- One of two crossed levers of 160 mm nail-pulling pincers: jaw, pivot plate and handle in one.
- Datum: pivot axis. x runs towards the handle, y away from this jaw, z from the contact plane into this plate.
- Pivot pin: 9.43 mm across, 6.42 mm long under a 13 mm head. Looseness: 0.2 mm at most.
- Partner: a 6 mm plate below z = 0, swinging 41° from shut to open. Its step, a round wall of 9.5 mm radius with a 1.5 mm foot fillet, stands at x −16.5, y 15 when shut, and must stop this lever.
- Partner's edge: on y = 0 at x −33.2, 21 mm long, centred on z = 0.
- The jaw's back rolls on wood, within y −25.
- Handle sleeve: bore 9.4 × 8.2 mm at x 37.5, 8.4 × 7.7 mm at x 50, ending at x 125.5, y 17.5.
- Loads: 760 N at x 100, 2,300 N at the edge.
- Dry workshop; 100,000 a year.

A 21 mm jaw on a thin plate calls for a forging, and 100,000 a year pays for the die. I choose 42CrMo4, tempered to about 42 HRC (yield about 1,150 MPa), with the edge induction hardened to about 56 HRC.

The handle is worst at x 47: 760 N × 53 mm on an I of about 320 mm⁴ gives 530 MPa.

The plate is milled to 6.3 mm at the pin and the hole reamed to 9.5 mm, which leaves 0.12 mm of play along the pin and 0.07 mm across it. A 0.3 mm land on the edge is wider than that play, so the edges butt.

Beside the lap face the jaw steps down 6 mm to clear the partner's plate; a 1.5 mm fillet eases the stress there. A chamfer on the shoulder clears the partner's fillet, so the stop is steel on an upright wall.

The back starts with a 40 mm radius, which keeps the first contact near the nail, then turns through 11.5 mm.

The part in CadQuery (millimetres):

```python
"""Half."""

from math import acos, atan2, cos, degrees, hypot, radians, sin, tan
import cadquery as cq

TIP_X, TIP_Y, TIP_T = 125.5, 17.5, 4.5  # the steel tapers inside the grip
LEVER = [
    (-21, -7.6, -6.2), (-32.4, -0.3, 2.9), (-10.3, -5.5, 25), (-21.5, -11.3, 12.6),  # the forged jaw: eye, tip, front, back
    (0, -20.5, -8.8), (-1.5, 1, 12.2), (24.5, -3.2, -12.8),  # neck, boss, crotch
    (54, -107.7, -120), (109, 54.2, 40), (TIP_X - 2.1, TIP_Y, 2.1), (110, -29.5, 50),  # the handle inside its grip
    (8.5, 18.4, 2.1), (-4.5, 19.5, -9.4), (-1.5, -0.3, 9.7),  # shoulder, its hollow, boss
]
DRAFT, EDGE_R = 5, 1.2
PLATE_T, HANDLE_T = 6, 8.2
CRANK_FROM, CRANK_TO, CRANK_R = 10, 34, 60  # the outer face falls to the handle
RAMP_FROM, RAMP_TO, RAMP_R = 13, 35, 10  # the inner face rises to it
LAP_STOCK, RUN_OUT = 1.2, 16  # left on the lap face by the die; the angle at which that face runs out into the ramp
EDGE_X, EDGE_LENGTH, LAND, BEVEL = -33.2, 21, 0.3, 55  # the edges butt on lands that are wider than the joint's play
BACK_LEAN, BACK = 4, [(40, 21), (11.5, 106)]  # the back that rolls on the wood: radius and angle of each arc from the edge
BEVEL_RUN, BACK_RUN = 8, 6  # both cuts run on into the open
SIDE_SLOPE, SIDE_STOCK, SIDE_R = 7, 0.4, 0.8  # the ground sides narrow the jaw from its edge to its back
ROOT = [(-15.5, -17.5, 10), (-15, -1, -6.3), (-31, 3, 9), (-34, -10, 16), (-22, -20, 13)]  # where the jaw rises from the plate
ROOT_SLOPE, ROOT_R = 35, 2
TERRACE_AT, TERRACE_R, TERRACE_SLOPE = (-16.5, -15), 7.8, 27
STEP_R, STEP_FILLET = 9.5, 1.5  # the terrace's milled foot, rounded against cracks
OPENING = 41  # until the wall of each step meets the other half's shoulder
STOP_AT = (
    cq.Location((0, 0, 0), (0, 0, 1), -OPENING) * cq.Location((TERRACE_AT[0], -TERRACE_AT[1], 0))
).toTuple()[0]  # where the other half's step then stands
STOP_CHAMFER, STOP_DEPTH = 1.8, 2.3  # keeps the shoulder off the step's fillet; the cut ends in the open
PANEL = [(11, 13.8, 2.8), (20, 41.3, 30), (41, 16, 2.5), (11, 16, 2.8)]  # its end lies under the grip
PANEL_DEPTH, PANEL_DRAFT, PANEL_R = 0.9, 8, 0.5
TERRACE_DIMPLE, LAP_DIMPLE, DIMPLE_D = (-12.7, -10.6, -PLATE_T), (7, 13.3, 0), 1.2
FRONT_HOLE_D = 9.5
MOUTH = 0.4
JOINT_T, SEAT_STOCK, SEAT_SLOPE = 6.3, 1.2, 30  # from the lap face to a raised, milled seat under the rivet's head
HEAD_D = 13
MIDDLE = EDGE_LENGTH / 2
FAR = 150  # past every face of a half
WALLS, SLOPES, FLATS = (1, 15), (15, 60), (60, 90)  # kinds of face, by their angle to the z axis


def outline(circles, z=0):
    """The closed line round a row of circles, along their common tangents."""
    lines = []
    for (x, y, r), (u, v, s) in zip(circles, circles[1:] + circles[:1]):
        a = atan2(v - y, u - x) - acos((r - s) / hypot(u - x, v - y))
        lines.append(((x + r * cos(a), y + r * sin(a)), (u + s * cos(a), v + s * sin(a))))
    path = cq.Workplane("XY", origin=(0, 0, z)).moveTo(*lines[0][0])
    for (_, end), (after, _) in zip(lines, lines[1:] + lines[:1]):
        path = path.lineTo(*end).tangentArcPoint(after, relative=False)
    return path.close()


def drafted(circles, angle=DRAFT):
    """An outline on the parting, with draft to both sides."""
    return outline(circles).extrude(MIDDLE + 1, taper=angle).mirror("XY", union=True)


def cone(bottom_r, top_r, height, at):
    """An upright cone that stands on a point."""
    return cq.Workplane(obj=cq.Solid.makeCone(bottom_r, top_r, height, cq.Vector(*at)))


def between(part, *kinds):
    """The edges where two kinds of face meet."""
    up = cq.Vector(0, 0, 1)
    angles = [(f, abs(degrees(f.normalAt().getAngle(up)) - 90)) for f in part.faces().vals()]
    rims = [[e for f, angle in angles if low < angle <= high for e in f.Edges()] for low, high in kinds]
    return [e for e in part.edges().vals() if all(any(e.isSame(r) for r in rim) for rim in rims)]


def side_view(points, radii):
    """A prism along y from its corners in the side view and their radii; the first corner is sharp."""
    path = cq.Workplane("XZ", origin=(0, FAR, 0)).moveTo(*points[0])
    for (a, b), (x, z), (u, w), r in zip(points, points[1:], points[2:] + points[:1], radii[1:]):
        if r == 0:
            path = path.lineTo(x, z)
            continue
        before, after = atan2(z - b, x - a), atan2(w - z, u - x)
        run = r * abs(tan((after - before) / 2))
        path = path.lineTo(x - run * cos(before), z - run * sin(before)).tangentArcPoint(
            (x + run * cos(after), z + run * sin(after)), relative=False
        )
    return path.close().extrude(2 * FAR)


def handle_z(x):
    """Half the thickness of the handle's steel."""
    return (HANDLE_T + (TIP_T - HANDLE_T) * (x - RAMP_TO) / (TIP_X - RAMP_TO)) / 2


def slab(stock):
    """The lever seen from its edge, with stock on the lap face."""
    return side_view(
        [
            (-FAR, PLATE_T), (-FAR, -stock), (RAMP_FROM, -stock), (RAMP_TO, -handle_z(RAMP_TO)),
            (FAR, -handle_z(FAR)), (FAR, handle_z(FAR)), (CRANK_TO, handle_z(CRANK_TO)), (CRANK_FROM, PLATE_T),
        ],
        [0, 0, RAMP_R, RAMP_R, 0, 0, CRANK_R, CRANK_R],
    )


def jaw_side(way):
    """The plane of the jaw's upper (1) or lower (-1) side."""
    return cq.Plane((0, 0, way * MIDDLE), (1, 0, 0), (0, -tan(radians(SIDE_SLOPE)), way))


def trim_sides(part, stock=0):
    """The part between the jaw's sides, with stock on both."""
    for way in (1, -1):
        part = part.cut(cq.Workplane(jaw_side(way)).workplane(offset=stock).rect(2 * FAR, 2 * FAR).extrude(FAR))
    return part


def side_edges(part):
    return [
        e
        for way in (1, -1)
        for e in part.faces(cq.selectors.ParallelDirSelector(jaw_side(way).zDir)).edges().vals()
    ]


def jaw_path():
    """The jaw's line: up the bevel from the eye, over the land, round the back and out at the neck; closed in the open."""
    heel_x = EDGE_X + LAND + BEVEL_RUN * sin(radians(BEVEL))
    path = (
        cq.Workplane("XY", origin=(0, 0, -EDGE_LENGTH))
        .moveTo(heel_x, -BEVEL_RUN * cos(radians(BEVEL)))
        .lineTo(EDGE_X + LAND, 0)
        .lineTo(EDGE_X, 0)
    )
    x, y, heading = EDGE_X, 0, radians(-90 - BACK_LEAN)
    for radius, angle in BACK:
        points = []
        for turn in (radians(angle) / 2, radians(angle)):
            chord = 2 * radius * sin(turn / 2)
            points.append((x + chord * cos(heading + turn / 2), y + chord * sin(heading + turn / 2)))
        path = path.threePointArc(*points)
        x, y = points[1]
        heading += radians(angle)
    x, y = x + BACK_RUN * cos(heading), y + BACK_RUN * sin(heading)
    return path.lineTo(x, y).lineTo(x, -FAR).lineTo(-FAR, -FAR).lineTo(-FAR, FAR).lineTo(heel_x, FAR).close()


def panel():
    """The sunken panel on the inner face of the shank."""
    sunk = (
        outline(PANEL, -HANDLE_T / 2 - 0.1)
        .extrude(PLATE_T, taper=PANEL_DRAFT)
        .cut(slab(0).translate((0, 0, PANEL_DEPTH)))
    )
    rim = [e for e in between(sunk, WALLS, FLATS) if e.Center().z > -HANDLE_T / 2]
    return sunk.newObject(rim).fillet(PANEL_R)


def forging():
    """A half as it leaves the trimming press."""
    body = drafted(LEVER)

    terrace = cone(
        TERRACE_R, TERRACE_R + PLATE_T * tan(radians(TERRACE_SLOPE)), PLATE_T, (*TERRACE_AT, -PLATE_T)
    ).intersect(body)
    terrace = terrace.newObject(between(terrace, WALLS, SLOPES)).fillet(EDGE_R)
    terrace = terrace.faces("<Z").edges().fillet(SIDE_R)

    lever = slab(LAP_STOCK).union(drafted(ROOT, ROOT_SLOPE))
    foot = [e for e in between(lever, SLOPES, FLATS) if abs(e.Center().z) < MIDDLE]
    lever = lever.newObject(foot).fillet(ROOT_R).intersect(body)
    lever = trim_sides(lever, SIDE_STOCK)
    sides = side_edges(lever)
    rims = between(lever, WALLS, SLOPES) + between(lever, WALLS, FLATS)
    lever = lever.newObject([e for e in rims if not any(e.isSame(s) for s in sides)]).fillet(EDGE_R)
    lever = lever.newObject(side_edges(lever)).fillet(SIDE_R)

    seat = (
        cq.Workplane("XY", origin=(0, 0, PLATE_T))
        .circle(HEAD_D / 2)
        .extrude(JOINT_T - PLATE_T + SEAT_STOCK, taper=SEAT_SLOPE)
    )
    return (
        lever.union(terrace)
        .cut(panel())
        .union(seat)
        .cut(cone(DIMPLE_D / 2, 0, DIMPLE_D / 2, TERRACE_DIMPLE))
    )


def machined(hole_d):
    """A finished half; the two differ only in their holes."""
    # the room for the other half's plate
    start, end = TERRACE_AT[0], RAMP_FROM + PLATE_T / tan(radians(RUN_OUT))
    step = cq.Workplane("XY", origin=(0, 0, -FAR / 2)).moveTo(*TERRACE_AT).circle(STEP_R).extrude(FAR)
    lap = (
        side_view([(start, -PLATE_T), (end, -PLATE_T), (RAMP_FROM, 0), (start, 0)], [0, 0, STEP_FILLET, 0])
        .cut(step)
        .edges("%CIRCLE and >Z")
        .fillet(STEP_FILLET)
    )

    half = forging().cut(lap)
    half = half.cut(jaw_path().extrude(2 * EDGE_LENGTH))  # bevel, edge and back
    half = trim_sides(half)

    head = cq.Workplane("XY", origin=(0, 0, JOINT_T)).circle(HEAD_D / 2).extrude(SEAT_STOCK)
    hole_r = hole_d / 2
    hole = (
        cq.Workplane("XZ")
        .polyline([
            (0, 0), (hole_r + MOUTH, 0), (hole_r, MOUTH),
            (hole_r, JOINT_T - MOUTH), (hole_r + MOUTH, JOINT_T), (0, JOINT_T),
        ])
        .close()
        .revolve(360, (0, 0, 0), (0, 1, 0))
    )
    return (
        half.cut(head)
        .cut(hole)
        .cut(cone(STEP_R + STOP_CHAMFER, STEP_R + STOP_CHAMFER - STOP_DEPTH, STOP_DEPTH, STOP_AT))
        .cut(cone(DIMPLE_D / 2, 0, DIMPLE_D / 2, LAP_DIMPLE))
    )


result = machined(FRONT_HOLE_D)
```
